In an electric gripper, one worm turns two bronze toothed sectors, one for each finger. The datum is the plane of the sectors' pivots, which lie 18 mm either side of the worm's axis; the teeth are module 1 on a 12 mm pitch radius. Towards the motor are a ball bearing, 7 mm bore, from 8.5 to 12.5 mm; a thrust bearing, 7 mm bore, from 14 to 18.5; and an M7 × 0.5 nut, to 21.5 mm. The motor's 4 mm shaft with a 0.5 mm flat enters the worm's end by 5 mm, and may take neither thrust nor side load. On the other side a 4 mm bush spans 5 to 8 mm. The worm carries 0.42 N m at 280 rpm and 370 N of thrust, with peaks of 0.77 N m and 670 N. The grip must hold with the motor off. 300 a year.

The pivots and teeth fix a pitch diameter of 2 × (18 − 12) = 12 mm. The number of starts is free. One start gives a lead angle of atan(1/12) = 4.8°, which holds the grip from a friction of about 0.08; two starts would need twice that.

Hard, smooth flanks spare the bronze, so the worm is turned from 16MnCr5, case-hardened and polished, and its journals are ground. The thread is 14 mm across and 9 mm long, centred on the pivots.

Journals of 6.99 and 3.98 mm run in the bearing and the bush, so the worm is held at both ends even if one finger takes the whole grip. A shoulder stops on the ball bearing, and the M7 end takes the nut that passes thrust to its bearing.

The motor shaft floats in a broached bore, 4.04 mm with a flat and 5.5 mm deep, so it passes torque only.

The model, in build123d:

```python
"""Worm. z runs along its axis, away from the motor; the plane of the pivots is z = 189."""

import math
from dataclasses import dataclass
from build123d import *

PLAY = 0.04
FLAT = 0.5
CRANK_PIVOT = (189, 18)
MODULE = 1
WORM_PITCH_D = 12
WORM_FROM = 184.5
WORM_TO = 193.5
GUARD_TO = 197
TIP_BUSH = (4, 5.5, 3)
WORM_BEARING = (7, 13, 4, 14.6)
MOTOR_SHAFT = 4
MOTOR_SEAT = 5.5
COLLAR_FROM = 167.5
COLLAR_TO = 170.5
CARRIER_NOSE = 179.7
PITCH = {2: 0.4, 2.5: 0.45, 3: 0.5, 4: 0.7, 5: 0.8, 6: 1, 7: 0.5, 16: 1.5}


def sin(degrees):
    return math.sin(math.radians(degrees))


def cos(degrees):
    return math.cos(math.radians(degrees))


FLIP = Rot(180, 0, 0)


@dataclass
class Holes:
    """Like holes that run down from their places: plain, reamed or tapped, with a counterbore (diameter, depth) or a countersink."""
    places: list
    d: float
    depth: float
    thread: float = 0
    blind: bool = False
    ream: bool = False
    bore: tuple = ()
    sink: float = 0
    tip: float = 0

    def tool(self):
        end, r = -self.depth - (0 if self.blind else 0.3), self.d / 2
        top = [(self.bore[0] / 2, 0), (self.bore[0] / 2, -self.bore[1]), (r, -self.bore[1])] if self.bore else [(self.sink / 2, 0), (r, r - self.sink / 2)] if self.sink else [(r, 0)]
        core = (self.d - PITCH[self.d]) / 2 if self.thread else r
        low = [(r, -self.thread), (core, -self.thread), (core, end)] if self.thread and self.blind else [(r, end)]
        return Solid.revolve(half_section([(0, 0.3), (top[0][0], 0.3), *top[not self.sink:], *low, (0, end - self.tip)]), 360, Axis.Z)


def drill(patterns):
    for holes in patterns:
        add([place * holes.tool() for place in holes.places], mode=Mode.SUBTRACT)


def chamfered(points):
    """Corners (r, z); a third number is the chamfer there."""
    out = []
    for before, here, after in zip(points[-1:] + points[:-1], points, points[1:] + points[:1]):
        for other in (before, after) if len(here) > 2 else ():
            share = here[2] / math.dist(here[:2], other[:2])
            out.append((here[0] + (other[0] - here[0]) * share, here[1] + (other[1] - here[1]) * share))
        if len(here) == 2:
            out.append(here)
    return out


def half_section(points):
    return Face(Wire.make_polygon([(r, 0, z) for r, z in chamfered(points)]))


LEAD, FLANK_SLOPE = math.pi * MODULE, sin(20) / cos(20)
WORM_TIP, WORM_ROOT = WORM_PITCH_D / 2 + MODULE, WORM_PITCH_D / 2 - 1.25 * MODULE
WORM_JOURNAL, TIP_JOURNAL, WORM_SHOULDER = WORM_BEARING[0] - 0.01, TIP_BUSH[0] - 0.02, CARRIER_NOSE + 0.8
GROOVE_FLOOR = LEAD / 2 - 2.5 * MODULE * FLANK_SLOPE


def worm_profile(stock=0):
    """The lead of 4.8 degrees locks from a friction of 0.08. It runs in a bearing at either end, so that one finger alone may take the whole grip."""
    journal, tip, screwed, neck = WORM_JOURNAL / 2 + stock, TIP_JOURNAL / 2 + stock, WORM_JOURNAL / 2 - 0.02, 4.3
    return [(0, COLLAR_FROM), (screwed, COLLAR_FROM, 0.3), (screwed, COLLAR_TO + 0.3), (journal, COLLAR_TO + 0.5), (journal, WORM_SHOULDER), (neck, WORM_SHOULDER), (neck, WORM_FROM, 0.4),
            (WORM_TIP, WORM_FROM), (WORM_TIP, WORM_TO, 0.5), (tip, WORM_TO, 0.3), (tip, GUARD_TO, 0.3 + stock), (0, GUARD_TO)]


def shaft_section(play=0):
    with BuildSketch(mode=Mode.PRIVATE) as sketch:
        Circle((MOTOR_SHAFT + play) / 2)
        with Locations(((MOTOR_SHAFT + play) / 2 - FLAT, 0)):
            Rectangle(2, MOTOR_SHAFT, align=(Align.MIN, Align.CENTER), mode=Mode.SUBTRACT)
    return sketch.sketch.face()


def worm_holes():
    """The broach's pilot hole, with room for its chips."""
    return [Holes([Pos(-FLAT / 2, 0, COLLAR_FROM) * FLIP], MOTOR_SHAFT - FLAT, MOTOR_SEAT + 2, blind=True)]


top = WORM_TIP + 0.2
wide = GROOVE_FLOOR / 2 + (top - WORM_ROOT) * FLANK_SLOPE
groove = half_section([(WORM_ROOT, -GROOVE_FLOOR / 2), (top, -wide), (top, wide), (WORM_ROOT, GROOVE_FLOOR / 2)])
turn = Solid.sweep(groove, Wire([Edge.make_helix(LEAD, LEAD, WORM_ROOT)]), is_frenet=True)
with BuildPart() as worm:
    revolve(Rot(0, 0, 90) * half_section(worm_profile()), Axis.Z)
    for k in range(-2, 2):
        add(Pos(0, 0, CRANK_PIVOT[0] + k * LEAD) * turn, mode=Mode.SUBTRACT)
    drill(worm_holes())
    extrude(Pos(0, 0, COLLAR_FROM) * shaft_section(PLAY), MOTOR_SEAT, mode=Mode.SUBTRACT)

result = worm.part
```
